Job: tie the outer end of a drone arm's root to the upper plate, so that the two can't part or rattle. Take the M3 screw's axis as origin, the plate's top as zero height, and X outward along the arm. The plate is 2 mm thick and has a notch 24 mm wide, open outwards, from X = -8; the plate ends at X = 7. The notch's corners are rounded to a radius of 4 mm. The arm's flat top lies against the plate's underside, with the M3 thread below it. The screw has a 5.7 mm button head. Other screw heads begin 24 mm to either side. Landing loads go from the arm into the plates and the pegs and posts around it; this piece sees the pull of its screw, about 300 N, and knocks. It sits in the open, in sun and dust, and users see it. 2,400 a year.

The piece needs a firm seat on the arm, a rim on the plate and something that finds the notch. At this number I mould it in 30 per cent glass-filled nylon, as one shell with 1.8 mm walls.

A 7.4 mm boss round the screw goes down through the notch and ends 1.8 mm below the plate's top, 0.2 mm above the arm. If the boss and the rim landed together, nothing would press the rim on the plate, and a plate 0.1 mm thin could rattle by 0.1 mm. So the rim grips first, and the roof springs by about 0.2 mm before the boss takes the rest of the pull. I reckon the roof as a round plate of 13 mm radius, held at its edge, in moist nylon of 6 GPa. Its stiffness D is 6,000 x 1.8³ / (12 x (1 - 0.35²)) = 3,320 N mm, and 0.2 mm takes 16π x 3,320 x 0.2 / 13², about 200 N of the 300 N. A plate 0.1 mm thin is still pressed with about 100 N; creep will ease that grip, but not end it. Nylon fresh from the mould is stiffer and may hold the boss just off the arm: the rim then takes the whole pull, and the lock is tight all the same. Even all 300 N on the boss's 31 mm² foot would be only 10 MPa. Two ribs, 8 mm long and 1.3 mm thick at the root, go down as far as the boss and lie inside the notch with about 0.4 mm of play a side. They place the lock and keep it from turning by more than about 7° while the screw is driven; they are too thin to carry a landing. At 12 mm long, their inner ends would reach X = -5.9 and run about 0.1 mm into the notch's rounded corners, and the lock wouldn't drop in freely. At 8 mm they end at X = -4, where the rounding starts.

The cap is 36 mm wide, clear of the neighbouring heads, and 6 mm high. Its sides slope by 10° and its upper edge is rounded, so it leaves the mould easily and has no sharp edges. A small bar stands on its outer end.

CAD program (FreeCAD, mm):

```python
"""Arm lock. It lies on the upper plate, keys into its notch and is screwed down onto the arm."""

import math

import FreeCAD as App
import Part
from FreeCAD import Vector

DRAFT, ROOT_FILLET = 1, 0.5
M3_CLEAR = 3.4
PLATE_T = 2
NOTCH_HALF = 12
LOCK_PLAN = [(-12, 18), (6, 18), (20, 11)]  # half outline about its screw
LOCK_H, LOCK_WALL, LOCK_CORNER_R, LOCK_TAPER, LOCK_BOSS_D = 6, 1.8, 5, 10, 7.4
LOCK_GRIP, LOCK_GRIP_X = (11, 2, 2), 10.5
LOCK_KEY, LOCK_PLAY = (8, 1.3), 0.3  # the keys end where the notch's corners start to round
LOCK_PINCH = 0.2  # boss and keys end this far above the arm, so that the rim grips the plate first
UP = Vector(0, 0, 1)


def outward_normals(points):
    """Normals of the sides of a counterclockwise outline, each side starting at its point."""
    return [(b - a).cross(UP).normalize() for a, b in zip(points, points[1:] + points[:1])]


def tapered_solid(centres, radius, height, taper):
    """Solid with corners rounded about the centres, its sides leaning inwards as they rise."""
    top_radius = radius - height * math.tan(math.radians(taper))
    rise = UP * height
    normals = outward_normals(centres)
    faces, bottom, top = [], [], []
    for i, centre in enumerate(centres):
        following = centres[(i + 1) % len(centres)]
        before, after = normals[i - 1], normals[i]
        turn = math.degrees(before.getAngle(after))
        middle = App.Rotation(UP, turn / 2).multVec(before)
        for edges, r, lift in ((bottom, radius, Vector()), (top, top_radius, rise)):
            c = centre + lift
            edges.append(Part.Arc(c + before * r, c + middle * r, c + after * r).toShape())
            edges.append(Part.LineSegment(c + after * r, following + lift + after * r).toShape())

        slope = Part.LineSegment(centre + before * radius, centre + before * top_radius + rise).toShape()
        faces.append(slope.revolve(centre, UP, turn))
        start = centre + after * radius
        faces.append(Part.Face(Part.makePolygon([
            start,
            following + after * radius,
            following + after * top_radius + rise,
            centre + after * top_radius + rise,
            start,
        ])))
    faces += [Part.Face(Part.Wire(bottom)), Part.Face(Part.Wire(top))]
    return Part.makeSolid(Part.makeShell(faces))


ceiling = LOCK_H - LOCK_WALL

plan = [Vector(x, -y, 0) for x, y in LOCK_PLAN] + [Vector(x, y, 0) for x, y in LOCK_PLAN[::-1]]
normals = outward_normals(plan)
corners = []  # centres of the plan's corner radii
for i, point in enumerate(plan):
    before, after = normals[i - 1], normals[i]
    corners.append(point - (before + after) * (LOCK_CORNER_R / (1 + before.dot(after))))

lock = tapered_solid(corners, LOCK_CORNER_R, LOCK_H, LOCK_TAPER)
lock = lock.makeFillet(LOCK_WALL, [e for e in lock.Edges if e.BoundBox.ZMin > LOCK_H - 0.01])
lock = lock.cut(tapered_solid(corners, LOCK_CORNER_R - LOCK_WALL, ceiling, LOCK_TAPER))

# boss and keys, hanging from the ceiling
depth = ceiling + PLATE_T - LOCK_PINCH
lean = depth * math.tan(math.radians(DRAFT))
boss = Part.makeCone(LOCK_BOSS_D / 2, LOCK_BOSS_D / 2 - lean, depth, Vector(0, 0, ceiling), Vector(0, 0, -1))
key_x, key_y = LOCK_KEY[0] / 2, LOCK_KEY[1] / 2
key = Part.makeWedge(
    -key_x, 0, -key_y, -key_y + lean, -key_x + lean,
    key_x, depth, key_y, key_y - lean, key_x - lean,
)
key.rotate(Vector(0, 0, 0), Vector(1, 0, 0), -90)
key_pos = NOTCH_HALF - LOCK_PLAY - key_y
keys = [key.translated(Vector(0, y, ceiling)) for y in (-key_pos, key_pos)]
lock = lock.multiFuse([boss] + keys).removeSplitter()
lock = lock.makeFillet(ROOT_FILLET, [
    e for e in lock.Edges
    if e.BoundBox.ZMin > ceiling - 0.01 and e.BoundBox.ZMax < ceiling + 0.01
])

grip_r = LOCK_GRIP[1] / 2
grip_half = LOCK_GRIP[0] / 2 - grip_r
grip_ends = [Vector(LOCK_GRIP_X - grip_half, 0, LOCK_H), Vector(LOCK_GRIP_X + grip_half, 0, LOCK_H)]
lock = lock.fuse(tapered_solid(grip_ends, grip_r, LOCK_GRIP[2], 5)).removeSplitter()

lock = lock.cut(Part.makeCone(M3_CLEAR / 2, M3_CLEAR / 2 + 0.1, LOCK_H + PLATE_T, Vector(0, 0, -PLATE_T)))

result = lock
Part.show(result)
```
